Current of 250 A, and 12.5 kA for 1 s in a fault, leaves a cable lug through this pin into a bushing's sprung contact. The lug offers a flat 14.1 mm wide with an M8 hole through its 12 mm thickness, countersunk to 9 mm on both faces; behind it, the surrounding rubber leaves 3.6 mm. Measured outwards from the flat, the pin passes a 14.4 mm rubber bore up to 26 mm, where the bushing begins, and the contact takes a pin 7.9 mm across and 32 mm long. A fitter must install it through the open socket, whose mouth is 83 mm from the flat.

Copper ETP, turned from hard-drawn bar and tin-plated, keeps a thin pin cool. The contact's 49 mm² carries 5.1 A/mm². In a fault that becomes 255 A/mm², the part's main risk and one to test.

Up to 25.5 mm the shank is 14 mm across, as much as the lug's flat can seat; its shoulder is the screw's stop. A 6.4 mm relief lets the shoulder seat fully and leaves 8.7 mm of full M8 thread. A tapered 3 mm pilot finds the countersink, since the fitter works blind.

The drive is a 5 mm hexagon in the tip, the only end that can be reached. It is 7.5 mm deep in a 9 mm hole that gives the broach chip room. At 4.5 N m the preload is about 4.5/(0.2 × 0.008) = 2,800 N, or 87 MPa in the relief, against a yield of 250. The price is a tip hollowed to about 27 mm² over its last 10 mm, and less at the nose.

The model, in build123d:

```python
"""Contact pin."""

from math import radians, tan
from build123d import *

BUSHING_L = 48
CUFF_L = 9
MOUTH_X = -89
SEAT_X = MOUTH_X + CUFF_L
FLOOR_X = SEAT_X + BUSHING_L
LUG_FLATS = 12
DRILL_POINT = tan(radians(20)) / 2  # height of a 140 degree point, in diameters
PIN_D, PIN_L = 7.9, 32  # contact of interface A
SHANK_D, SHANK_L = 14, -FLOOR_X - LUG_FLATS / 2 - 0.5
PIN_TIP_Z = SHANK_L + PIN_L
NOSE_D, NOSE_L, PIN_CHAMFER, PIN_BLEND = 7.1, 1.5, 1, 0.6
KEY_AF, KEY_PLAY, KEY_DEPTH, KEY_HOLE_DEPTH = 5, 0.05, 7.5, 9  # for an ISO 2936 hexagon key, 4.5 N m at most
THREAD_D = 8
THREAD_L = LUG_FLATS
UNDERCUT_D = 6.4
UNDERCUT_L = 2.5
PILOT_D, PILOT_L, THREAD_CHAMFER = 3.6, 3, (THREAD_D - UNDERCUT_D) / 2  # the taper finds the lug's hole


def outline(points):
    """A face through corners (x, y) or rounded corners (x, y, radius)."""
    with BuildSketch(mode=Mode.PRIVATE) as face:
        Polygon(*[p[:2] for p in points], align=None)
        for x, y, radius in (p for p in points if len(p) == 3):
            fillet(face.vertices().sort_by_distance((x, y, 0))[0], radius)
    return face.sketch


def turned(points, axis=Axis.Z, plane=Plane.XZ):
    """A half section revolved about an axis."""
    with BuildPart(mode=Mode.PRIVATE) as body:
        with BuildSketch(plane):
            add(outline(points))
        revolve(axis=axis)
    return body.part


def drilled(d, depth):
    """A hole down from z = 0 that ends in a 140 degree point."""
    return turned([(0, 0), (d / 2, 0), (d / 2, -depth), (0, -depth - DRILL_POINT * d)])


with BuildPart() as pin:
    add(turned([(0, -THREAD_L - PILOT_L), (PILOT_D / 2, -THREAD_L - PILOT_L),
                (UNDERCUT_D / 2, -THREAD_L), (THREAD_D / 2, THREAD_CHAMFER - THREAD_L),
                (THREAD_D / 2, -UNDERCUT_L), (UNDERCUT_D / 2, -UNDERCUT_L), (UNDERCUT_D / 2, 0), (SHANK_D / 2, 0),
                (SHANK_D / 2, SHANK_L - PIN_CHAMFER), (SHANK_D / 2 - PIN_CHAMFER, SHANK_L), (PIN_D / 2, SHANK_L, PIN_BLEND),
                (PIN_D / 2, PIN_TIP_Z - NOSE_L), (NOSE_D / 2, PIN_TIP_Z), (0, PIN_TIP_Z)]))
    with Locations((0, 0, PIN_TIP_Z)):
        add(drilled(KEY_AF, KEY_HOLE_DEPTH), mode=Mode.SUBTRACT)
    with BuildSketch(Plane.XY.offset(PIN_TIP_Z)):
        RegularPolygon((KEY_AF + KEY_PLAY) / 2, 6, major_radius=False)
    extrude(amount=-KEY_DEPTH, mode=Mode.SUBTRACT)

result = pin.part
```
